Compressed air at 0.7 MPa, with traces of oil, passes between a flat manifold and a valve, and this part seals the joint. From the middle of the valve's 56 × 18 mm base, both faces have three 4 mm ports in line at 0 and ±14 mm, and two M3 screws pass at (21.5, 6) and (-21.5, -6). The valves sit side by side at 19 mm pitch, each with its own seal, and twelve are needed a year.

Three O-rings would need grooves in the manifold. One flat gasket seals all three ports between plain faces, and it can't be left out at a single port.

Nitrile stands up to oily air. The sheet is 1 mm thick, of about 60 Shore A. Tightened to 0.6 N·m, the two M3 screws press with about 1 kN each, which puts 2.1 MPa on some 950 mm² of rubber, three times the air's pressure. That seals, though it squeezes so wide and thin a sheet by only about 2%. The screws mustn't be tightened further in order to seat it at 0.8 mm: a squeeze of 20% would take some 20 kN, far more than they can bear, and would spread the rubber into the ports and against the next gasket. The 4 mm holes match the ports, which leaves 10 mm of rubber between neighbouring ports and about 6 mm between an outer port and its nearest screw hole.

At 56 × 18.6 mm the gasket covers the base and still leaves 0.4 mm to the next one. The screw holes are 3.2 mm, so the M3 screws locate it during assembly. Twelve pieces don't justify a cutting die, so a laser cuts them from sheet.

CAD program (CadQuery, mm):

```python
"""Valve gasket."""

import cadquery as cq

RUBBER_T = 1
GALLERY_PITCH = 14
PORT_D = 4
VALVE_L = 56
VALVE_W = 18
VALVE_SCREW = (21.5, 6)
SIGNS = (-1, 1)

VALVE_SCREWS = [(s * VALVE_SCREW[0], s * VALVE_SCREW[1]) for s in SIGNS]
VALVE_PORTS = [(k * GALLERY_PITCH, 0) for k in (-1, 0, 1)]

result = (
    cq.Workplane("XY")
    .rect(VALVE_L, VALVE_W + 0.6)
    .extrude(RUBBER_T)
    .edges("|Z")
    .fillet(2)
    .faces(">Z")
    .workplane(origin=(0, 0, 0))
    .pushPoints(VALVE_PORTS)
    .hole(PORT_D)
    .faces(">Z")
    .workplane(origin=(0, 0, 0))
    .pushPoints(VALVE_SCREWS)
    .hole(3.2)
)
```
